To keep a 50 mm wide toothed belt from walking off its pulley, each end of the pulley gets a guide ring, 800 a year in all. The pulley is aluminium, 77.7 mm over its teeth, with a hub at each end that is 35 mm in diameter and stands out 2 mm; the ring lies against the teeth's end face and may not stand out beyond the hub, and on one side a steel spacer, 45 to 55 mm in diameter, is clamped against it. The belt runs at up to 0.4 m/s in metal dust. The ring turns with it, so the belt's edge rubs only as it runs in and out, at about 0.2 m/s at most, and must not be cut or caught as it runs in.

This is a flat ring that has to resist rubbing, so it is laser-cut from 2 mm S235 sheet. Steel also takes the spacer's pressure. At 2 mm it ends level with the hub.

The rim is 82 mm across and stands 2.15 mm above the teeth all round. From 78 mm outward, just beyond the tooth tips, the inner face is turned back by 0.4 mm, so a belt that runs in off line meets a slope and not an edge. The outer corner has a 0.6 mm chamfer.

The bore is turned to 35.04 mm, which slips over the hub and runs true. Its outer edge has a 0.5 mm chamfer: the soft hub is rolled out into it and locks the ring without screws. The inner edge has 0.3 mm, to clear the corner at the hub's root. Tumbling removes burrs that would fray the belt, and blackening slows rust.

CAD program (CadQuery, mm):

```python
"""Pulley flange."""

import cadquery as cq

PILOT_PLAY = 0.04
PULLEY_HUB_D = 35
RIM_D, RIM_T, FLARE_D, FLARE, STAKE = 82, 2, 78, 0.4, 0.5

bore_r = (PULLEY_HUB_D + PILOT_PLAY) / 2
rim_r = RIM_D / 2

PULLEY_FLANGE = [  # z = 0: the face toward the belt
    (bore_r, 0.3),
    (bore_r + 0.3, 0),
    (FLARE_D / 2, 0),
    (rim_r, FLARE),
    (rim_r, RIM_T - 0.6),
    (rim_r - 0.6, RIM_T),
    (bore_r + STAKE, RIM_T),
    (bore_r, RIM_T - STAKE),
]

flange = (
    cq.Workplane("XZ")
    .polyline(PULLEY_FLANGE)
    .close()
    .revolve(360, (0, 0, 0), (0, 1, 0))
)

result = flange
```
